A small motor lies on the deck of a wooden toy and is held only at its ends. Design the support for the rear end.

- Motor: its rear boss is 10 mm across and 2.3 long, with a flat 3.55 mm below centre. The centre lies 7.55 mm above the deck. Stall torque is 3.5 N mm.
- Deck: 2.5 mm thick, with a slot 10.2 × 2.7 mm directly below the boss.
- Kit screws: 2.3 mm self-tapping, 4 or 6 long, with 4.5 mm flanges, driven from under the deck.
- An axle is slid in overhead, so stay below 19 mm from the deck.
- The child fits it by hand, and the motor must come out again for replacement.
- Quantity: 100,000 a year.

The boss already has a flat, so a D-shaped hole locates the motor and keeps it from turning without a clamp. I laser-cut the plate from 2.5 mm plywood, which fits the slot and covers the 2.3 mm boss. The hole is 10.15 mm across, enough play to slip on by hand.

The plate is 20 mm wide and 15.3 high, leaving 2.7 mm of wood above the hole and 4.9 on each side. A tab 10 wide and 2.4 long enters the deck, with a 1.6 mm slit for one screw.

The screw length matters here. For the 4 mm screw the slit ends 2.0 mm above the deck, with 1.9 mm of wood left under the flat of the hole. A slit for the 6 mm screw would end at 4.0 mm and break into the hole, whose flat lies at 3.9.

The part in build123d (millimetres):

```python
"""Motor rear plate."""

from build123d import *

PLY = 2.5
TAB_L = PLY - 0.1  # ends short of the far face, so that the screw's head clamps the slotted plate
SLIT_W = 1.6
SHORT_SCREW = 4
TIP_ROOM = 0.5
MOTOR_FLATS = 15.1
TAIL_D = 10
TAIL_FLAT = 3.55
MOUNT_W, MOUNT_H, MOUNT_R, MOUNT_TAB_W = 20, 15.3, 3, 10
BOSS_PLAY = 0.15
UP = (Align.CENTER, Align.MIN)
DOWN = (Align.CENTER, Align.MAX)


def symmetric_outline(half):
    """An outline that is symmetric about Y, from the corners (x, y, radius) of its right half, bottom to top."""
    corners = half + [(-x, y, r) for x, y, r in reversed(half)]
    with BuildSketch(mode=Mode.PRIVATE) as outline:
        Polygon(*[(x, y) for x, y, _ in corners], align=None)
        for x, y, r in corners:
            if r:
                fillet(outline.vertices().sort_by_distance((x, y, 0))[0], r)
    return outline.sketch


def slit_tab(width, screw, slits=(0,)):
    """A tab that stands out toward -Y from an edge on the X axis, and the slits that its screws bite into."""
    with BuildSketch(mode=Mode.PRIVATE) as tab:
        Rectangle(width, TAB_L, align=DOWN)
    with BuildSketch(mode=Mode.PRIVATE) as slit:
        with Locations(*[(x, -PLY) for x in slits]):
            Rectangle(SLIT_W, screw + TIP_ROOM, align=UP)
    return tab.sketch, slit.sketch


def motor_plate_outline():
    outline = symmetric_outline([(MOUNT_W / 2, 0, 0), (MOUNT_W / 2, MOUNT_H, MOUNT_R)])
    tab, slit = slit_tab(MOUNT_TAB_W, SHORT_SCREW)
    return outline + tab - slit


def tail_outline(play=0.0):
    """The rear boss of a 130 motor: round, with a flat below."""
    with BuildSketch(mode=Mode.PRIVATE) as outline:
        Circle((TAIL_D + play) / 2)
        with Locations((0, -TAIL_FLAT - play / 2)):
            Rectangle(TAIL_D, TAIL_D, align=DOWN, mode=Mode.SUBTRACT)
    return outline.sketch


outline, hole = motor_plate_outline(), tail_outline(BOSS_PLAY)
with BuildPart() as plate:
    with BuildSketch():
        add(outline)
        with Locations((0, MOTOR_FLATS / 2)):
            add(hole, mode=Mode.SUBTRACT)
    extrude(amount=PLY)

result = plate.part
```
